An alumina insulator has to be joined, vacuum tight, to a 304L shell, and the two grow very differently in a 450 °C bake. Design the piece between them. Zero is the shell's sealing face, outward positive.

The insulator is 9 mm in diameter from 12.5 mm outward, with a 10.2 mm collar from 10 to 12.5 mm. It is metallised for brazing on the 9 mm length. The shell has a 12.1 mm bore, ending at 13 mm on a ledge of 11 mm bore. At its inner end, 1.2 mm from zero, the shell offers a weld lip 0.5 mm thick. Stay short of 17 mm, to keep the insulating length beyond. The pressure difference is 1 bar. One per pump makes 500 a year.

Kovar grows about as little as alumina, so the braze is only lightly stressed, and it can be welded to stainless. The mismatch is moved to the steel end, where a thin wall can give.

The sleeve is a stepped tube with 0.5 mm walls, turned from bar. Its narrow end, 9.1 mm in bore, is brazed to the ceramic over 4 mm, up to 16.5 mm. The step's inner face stops on the ceramic's collar and its outer face on the shell's ledge, so both joints locate themselves.

The wide end is 12 mm outside and runs back to 1.2 mm, level with the shell's lip. Two edges of equal 0.5 mm thickness melt together evenly. Between weld and braze lie 11 mm of thin wall. Over a bake the shell's bore grows about 0.065 mm more than the ceramic, and this wall bends to follow it.

The part in CadQuery (millimetres):

```python
"""Sealing sleeve. Brazed against the ceramic's collar, and edge welded to the shell's lip; the 11 mm of thin wall between take up the growth in a bake."""

import cadquery as cq

SEAT_PLAY = 0.1
KNIFE_FLOOR = 1.2
CERAMIC_D = 9
COLLAR_TO = 12.5
SLEEVE_D, SLEEVE_WALL, SLEEVE_END = 12, 0.5, 16.5
SLEEVE_STEP = COLLAR_TO + SLEEVE_WALL


def turned(profile):
    """The solid that a closed profile of (radius, z) sweeps about z."""
    return cq.Workplane("XZ").polyline(profile).close().revolve(360, (0, 0, 0), (0, 1, 0))


lip, seat, w = SLEEVE_D / 2, (CERAMIC_D + SEAT_PLAY) / 2, SLEEVE_WALL

result = turned([(lip, KNIFE_FLOOR), (lip, SLEEVE_STEP), (seat + w, SLEEVE_STEP), (seat + w, SLEEVE_END),
               (seat, SLEEVE_END), (seat, COLLAR_TO), (lip - w, COLLAR_TO), (lip - w, KNIFE_FLOOR)])
```
